- Lies between a battery and its sheet metal tray in a field vehicle, so that the plastic case doesn't rub or rattle.
- Datum: the battery's centre.
- Battery: 8.6 kg, base 106 x 420 mm, with a 90 mm wide foot reaching 20 mm further at each end.
- Four M6 screws at ±35 across and ±220 along hold it down. Each tightens on a steel ring, 12 outside and 2 high, which sets the gap.
- The tray's floor is flat and 470 long.
- Rain, mud splashes and constant shaking.
- 40 a year.

The rings fix the gap at 2 mm, so the pad must be thicker than that when free and must keep pushing back for years. I take 3 mm closed-cell EPDM foam. It is squeezed by a third, and it doesn't soak up water as open foam would.

It is 98 x 460 mm with 6 mm corners. That reaches to the ends of the feet and stays 4 mm inside the case at each side. The battery's weight alone would press with only 84 N / 45,000 mm² = 1.9 kPa; the screws do the squeezing, and the rings stop them before the case is strained.

The four holes are 11.6 mm, slightly less than the rings, so the foam grips them while the battery is set down. For 40 a year it is laser cut from sheet, without a cutting die.

The model, in build123d:

```python
"""Battery pad. The origin is straight below the battery's centre, on the pad's underside."""

from build123d import *

GASKET = 3
LIMITER_HOLES = {4: 6.8, 6: 11.6}  # by thread size; the foam grips the steel rings
BATTERY = (106, 420, 136)
BATTERY_FOOT = 20
BATTERY_SCREWS = [(x, y) for x in (-35, 35) for y in (-220, 220)]
HANGING = (Align.CENTER, Align.CENTER, Align.MAX)


def drill(face, points, d, depth):
    with Locations(face), Locations(*points):
        Cylinder(d / 2, depth, align=HANGING, mode=Mode.SUBTRACT)


def level(z):
    return Plane.XY.offset(z)


with BuildPart() as pad:
    with BuildSketch():
        RectangleRounded(BATTERY[0] - 8, BATTERY[1] + 2 * BATTERY_FOOT, 6)
    extrude(amount=GASKET)
    drill(level(GASKET), BATTERY_SCREWS, LIMITER_HOLES[6], GASKET)

result = pad.part
```
